An FPV camera hangs between two upright plates at the nose of a quadcopter. Design that plate, one part for both sides, 3,000 a year. Measure y from the body centre (nose negative) and z from the bottom plate's underside, in mm.

- Bottom plate: z 0 to 2.5. It has a closed slot from y −61.6 to −50.9 and an open notch forward of −65.0; the plate stands on the bridge between.
- Top plate: z 32.5 to 35, with a closed slot from y −44.6 to −33.4 and a notch forward of −49.9. The slots take sheet up to 3.2.
- Camera: 20 wide, 16 g, two M2 threads a side, 16 apart. The pilot tilts it by hand from 35 to 45 degrees up, and it must then stay put.
- A cross-piece with a tab 6 × 2 pulls the plate down at y −56.5; its underside is at z 2.7.
- An M3 standoff ties the two plates above the camera.

Sheet of 3 mm fits the slots, and phenolic laminate is routed to this outline without tooling. Chamfering both faces lets one part serve left and right.

The foot fills the closed slot, the toe the notch, and the edge between them sits on the bridge at z 2.5. A tab and an ear do the same work at the top. The ear rises to z 42 and holds the M3 standoff at y −58.3.

For the tilt, the upper camera screw is the pivot, at y −52.5 and z 22.4. The lower screw runs in an arc of 16 mm radius, 2.3 mm wide, whose end stops the camera at 28 degrees. The upper slot is a like arc that ends at the pivot, so its screw is seated there; at its other end the camera sits further forward. Tightened screw heads clamp plate against camera.

The cross-piece's slot has its floor at z 2.7 and its play above, so the pull goes straight into the plate. A window lies between the two arcs.

The model, in build123d:

```python
"""Cage plate, drawn flat: x here is the brief's y, y here is the brief's z, and z runs through the sheet."""

from math import cos, radians, sin
from build123d import *

PLATE_T, ARM_T, CAGE_T, STRIP_T = 2.5, 6, 3, 2
EDGE = 0.3  # chamfer round the outlines
PLAY = 0.1  # a side, at tabs
TIP_R = 0.4  # lead-in at the corners of tabs
RELIEF_D, RELIEF_IN = 1.2, 0.25  # drilled in square inside corners
M3_CLEAR = 3.2
NUT_H = 1.5
STANDOFF_L = 20
ARM_Z = PLATE_T
MIDDLE_Z = ARM_Z + ARM_T
DECK_Z = MIDDLE_Z + PLATE_T
STANDOFF_Z = DECK_Z + NUT_H
TOP_Z = STANDOFF_Z + STANDOFF_L
ROOF_Z = TOP_Z + PLATE_T
CAGE_TAB_Y, CAGE_TAB_L = -39, 11
EAR_BACK, FOOT_BACK, FOOT_FRONT, TOE_BACK = -50, -51, -61.5, -65.1
CROSS_Y, CROSS_Z = -58.3, 38.4
KEY_Y, KEY_TAB = -56.5, 6
KEY_DRAW = 0.2  # the key, which is the brief's cross-piece, is drawn unloaded, so far over the bottom plate; its screw springs it down
KEY_Z = PLATE_T + KEY_DRAW
PIVOT_Y, PIVOT_Z = -52.5, 22.4
CAMERA_PITCH = 16  # between the M2 screws of a side
TILT_LOW = 28
ARC_W, ARC_SWAP = 2.3, 59  # each slot is struck from a screw position in the other, at ARC_SWAP from upright
ARC_ENDS = (64, ARC_SWAP)  # lower slot, upper slot; the upper one ends at the pivot, and seats its screw there
WINDOW_R, WINDOW_END_RS = 13, (3.5, 4.6)  # lower end, upper end
ARC_CENTRES = [(PIVOT_Y, PIVOT_Z), (PIVOT_Y - CAMERA_PITCH * sin(radians(ARC_SWAP)), PIVOT_Z - CAMERA_PITCH * cos(radians(ARC_SWAP)))]
CAGE_OUTLINE = [
    (FOOT_BACK, 0, TIP_R), (FOOT_BACK, 11, 10), (-45.5, 18, 10), (-37, 22.5, 10), (-31.5, 30, 4), (-31.5, TOP_Z, TIP_R),
    (CAGE_TAB_Y + CAGE_TAB_L / 2, TOP_Z, 0), (CAGE_TAB_Y + CAGE_TAB_L / 2, ROOF_Z, TIP_R),
    (CAGE_TAB_Y - CAGE_TAB_L / 2, ROOF_Z, TIP_R), (CAGE_TAB_Y - CAGE_TAB_L / 2, TOP_Z, 0),
    (EAR_BACK, TOP_Z, 0), (EAR_BACK, ROOF_Z, 1), (-56.5, 42, 3.5), (-61.9, 42, 3.5), (-61.9, 33.8, 6),
    (-69.2, 27, 18), (-73.2, 14, 25), (-72.3, 2.8, 4), (-66.5, 0, 3),
    (TOE_BACK, 0, TIP_R), (TOE_BACK, PLATE_T, 0), (FOOT_FRONT, PLATE_T, 0), (FOOT_FRONT, 0, TIP_R)]


def tab_slot(x, y, w, h):
    """The corners of a slot for a tab of w by h."""
    return [(x + i * (w / 2 + PLAY), y + j * (h / 2 + PLAY), 0) for i, j in ((-1, -1), (1, -1), (1, 1), (-1, 1))]


CAGE_SLOTS = [tab_slot(KEY_Y, KEY_Z + STRIP_T / 2 + PLAY, KEY_TAB, STRIP_T)]  # the key bears on the floor of its slot, and the play lies over it


def outline(corners):
    """A face from corners (x, y, radius)."""
    with BuildSketch() as sketch:
        with BuildLine():
            Polyline(*[corner[:2] for corner in corners], close=True)
        make_face()
        for x, y, radius in corners:
            if radius:
                fillet(sketch.vertices().sort_by_distance((x, y, 0))[0], radius)
    face = sketch.face()
    return face if face.normal_at().Z > 0 else -face


def reliefs(*outlines):
    """The centres of the relief holes, one in each square inside corner."""
    centres = []
    for corners in outlines:
        for before, corner, after in zip(corners[-1:] + corners, corners, corners[1:] + corners[:1]):
            if not corner[2]:
                p = Vector(corner[:2])
                p += ((Vector(before[:2]) - p).normalized() + (Vector(after[:2]) - p).normalized()) * RELIEF_IN
                centres.append((p.X, p.Y))
    return centres


def blank(corners, thickness):
    """A routed plate with its edges broken on both faces."""
    with BuildPart() as plate:
        extrude(outline(corners), thickness)
        levels = plate.edges().group_by(Axis.Z)
        chamfer(levels[0] + levels[-1], EDGE)
    return plate.part


def tilt_slots():
    with BuildSketch() as sketch:
        for centre, down, end in zip(ARC_CENTRES, (270, 90), ARC_ENDS):
            with BuildLine(mode=Mode.PRIVATE) as way:
                CenterArc(centre, CAMERA_PITCH, down - end, end - TILT_LOW)
            SlotArc(way.edge(), ARC_W)
    return sketch.faces().sort_by(Axis.Y)


def cage_window():
    with BuildSketch() as sketch:
        for centre, mode in zip(ARC_CENTRES, (Mode.ADD, Mode.INTERSECT)):
            with Locations(centre):
                Circle(WINDOW_R, mode=mode)
        for tip, radius in zip((0, -1), WINDOW_END_RS):
            fillet(sketch.vertices().sort_by(Axis.Y)[tip], radius)
    return sketch.face()


with BuildPart() as plate:
    add(blank(CAGE_OUTLINE, CAGE_T))
    for face in [cage_window(), *tilt_slots(), *[outline(slot) for slot in CAGE_SLOTS]]:
        extrude(face, CAGE_T, mode=Mode.SUBTRACT)
    with Locations(*reliefs(CAGE_OUTLINE, *CAGE_SLOTS)):
        Hole(RELIEF_D / 2)
    with Locations((CROSS_Y, CROSS_Z)):
        Hole(M3_CLEAR / 2)

result = plate.part
```
